Datum: the pivot axis, with x along the lever. This lever carries a foot-operated head and swings 16° each way. At the pivot it holds a bronze bush pressed into a 14 mm hole. A 5 mm thick cam, spanning 25° to 95° from x, lies on top and takes two M3 screws 15 mm out, at 42° and 78°.

A return spring with a loop 12.5 mm inside hooks on 32 mm out at -54°, pulling 8 to 18 N, at 219° from x at rest and 190° at full swing. At x = 108 the head's arm hinges on a 3 mm dowel at mid-thickness, between cheeks 10 mm apart and 12 long. The arm's underside is 5 mm above the dowel; after 4.8° it must land on the lever. An M4 bolt stands at x = 85. Rubber stops meet the sides at x = 88, 10 mm off centre. Fixed legs stand 32.5 mm either side of the mid position, up to 71 mm ahead of the pivot. The cam works a push rod that points away from the pivot at 60° from the mid position. The rod's fork starts 22 mm out at rest and reaches 3.5 mm below the lever's top. Its fixed guide, 28 mm wide, starts 30 mm out and stands as high as the lever. A heavy foot bends the root with 5 N·m.

All the interfaces lie in one plane except the dowel, so a flat laser-cut plate does the job, with the holes finished in a jig. Stiffness matters more than strength: 5 N·m on a 20 x 6 mm section is only 42 MPa, but any droop is felt at the shoe. At 4 mm thick it would droop 3.4 times as much.

The bar is 20 mm wide because the stops are set for that. At full swing its edge passes the fixed legs with 1.7 mm to spare, but the near corner of the rod's guide with only 0.8 mm, so the bar can't grow wider there. Beyond x = 97 it narrows to a 9.6 mm tongue between the arm's cheeks. The tongue runs on to x = 132, which is where the arm's underside meets its top edge at 4.8°, so the lever is its own press stop.

The side arm is cranked so that its 9 mm end points roughly along the spring's pull and sits inside the loop. A lobe of 20 mm radius backs the cam and its threads, and stays 2 mm clear of the rod's fork. Zinc plating protects the steel.

The model, in CadQuery:

```python
"""Lever."""

import cadquery as cq
from math import atan2, cos, degrees, radians, sin, tan

WASHERS = {3: (3.2, 7, 0.5), 4: (4.3, 9, 0.8), 8: (8.4, 16, 1.6)}  # ISO 7089: bore, outside, thickness
LEAD_IN = 0.4  # chamfer at the mouth of a bore
DOWEL_SEAT = 2.98


def polar(r, angle):
    return r * cos(radians(angle)), r * sin(radians(angle))


STRIP_T = 2
ROCKER_Z = 9
ROCKER_T = 3
ROCKER_TOP = ROCKER_Z + ROCKER_T
CONTACT_L = 14
CONTACT_GAP = 0.2
ARM_T = 6
ARM_TOP = ROCKER_TOP + STRIP_T + CONTACT_GAP + CONTACT_L - WASHERS[4][2]
ARM_Z = ARM_TOP - ARM_T
TAIL_NUT_H = 2
TAIL_R = 85
LEVER_T, LEVER_W, LEVER_NECK_R, TONGUE_W = 6, 20, 97, 9.6
LEVER_Z = ARM_Z - TAIL_NUT_H - LEVER_T
HINGE_R, HINGE_Z, PRESS = 108, LEVER_Z + LEVER_T / 2, 4.8
NOSE_R = HINGE_R + ((ARM_Z - HINGE_Z) / cos(radians(PRESS)) - LEVER_T / 2) / tan(radians(PRESS))  # the pressed arm lands on the lever's nose
HUB_R, LOBE_R = 13, 20
HOOK_AT, HOOK_HOLE, HOOK_W, HOOK_ELBOW = polar(32, -54), 4, 9, polar(9, 30)  # the side arm is cranked into the spring's loop
BUSH_D = 14
CAM_AZIMUTH = 60
CAM_SPAN = 70
CAM_SCREWS = [polar(15, CAM_AZIMUTH + s * 18) for s in (-1, 1)]

LOBE_END = CAM_AZIMUTH + CAM_SPAN / 2

lever = (
    cq.Workplane("XY")
    .lineTo(LOBE_R, 0)
    .threePointArc(polar(LOBE_R, LOBE_END / 2), polar(LOBE_R, LOBE_END))
    .close()
    .extrude(LEVER_T)
    .union(cq.Workplane("XY").circle(HUB_R).extrude(LEVER_T))
    .union(cq.Workplane("XY").box(LEVER_NECK_R, LEVER_W, LEVER_T, centered=(False, True, False)))
    .union(cq.Workplane("XY").box(NOSE_R, TONGUE_W, LEVER_T, centered=(False, True, False)))
)

hook = [cq.Vector(0, 0), cq.Vector(*HOOK_AT) + cq.Vector(*HOOK_ELBOW), cq.Vector(*HOOK_AT)]
for a, b in zip(hook, hook[1:]):
    mid, run = (a + b) * 0.5, b - a
    lever = lever.union(
        cq.Workplane("XY")
        .center(mid.x, mid.y)
        .slot2D(run.Length + HOOK_W, HOOK_W, degrees(atan2(run.y, run.x)))
        .extrude(LEVER_T)
    )

lever = (
    lever.faces(">Z")
    .workplane(origin=(0, 0, 0))
    .pushPoints([(0, 0)])
    .hole(BUSH_D)
    .pushPoints(CAM_SCREWS)
    .hole(3)
    .pushPoints([(TAIL_R, 0)])
    .hole(4)
    .pushPoints([HOOK_AT])
    .hole(HOOK_HOLE)
)
lever = lever.faces("<Z").edges(cq.selectors.NearestToPointSelector((0, 0, 0))).chamfer(LEAD_IN)
lever = lever.cut(
    cq.Workplane("XZ", origin=(HINGE_R, 0, LEVER_T / 2))
    .circle(DOWEL_SEAT / 2)
    .extrude(LEVER_W / 2, both=True)
)

result = lever
```
